The skids of a 41 kg spraying drone are 20 mm aluminium tubes, and each end needs a soft foot that meets the ground. Measured inward from the tube's end, the bare tube is free for 133 mm; then comes a leg fitting that reaches 13.5 mm below the tube's axis and should stay off the ground. A foot carries 100 N at rest and several times that in a landing, on gravel, stubble or a pickup's floor, often wet. It should be replaceable by hand, without tools. Each aircraft has four, so 1,200 a year are needed.

A foot that wears and is changed by hand should be cheap and need no fastener. I cut it from foam tube and push it on; there is no mould to pay for.

The bore is 19.4 mm, so the foam is stretched by 0.6 mm over the 20 mm skid and grips it. The outside is 37 mm. That leaves 8.5 mm of foam under the tube and holds the leg fitting 5 mm off flat ground before the foam gives.

At 132 mm the sleeve uses nearly all the free tube, which spreads the load. It can be set to stand 2 mm past the tube's end, and then stops 3 mm short of the fitting. The outer end's edge is rounded to 4 mm, so it catches less when the aircraft slides forward on landing. That holds for the two front feet. On the rear ones the inner end leads, so there the sleeve must be pushed on the other way round, with its rounded end toward the fitting.

The model, in CadQuery:

```python
"""Sleeve. z runs from its square end to its rounded one."""

import cadquery as cq

LEG_D = 20
SLEEVE_D = 37
SLEEVE_L = 132
SLEEVE_EDGE = 4

SLEEVE_WALL = (SLEEVE_D - LEG_D) / 2 + 0.3  # the foam is stretched over the skid

result = (
    cq.Workplane("XY")
    .circle(SLEEVE_D / 2)
    .extrude(SLEEVE_L)
    .faces(">Z")
    .edges()
    .fillet(SLEEVE_EDGE)
    .cut(cq.Workplane("XY").circle(SLEEVE_D / 2 - SLEEVE_WALL).extrude(SLEEVE_L))
)
```
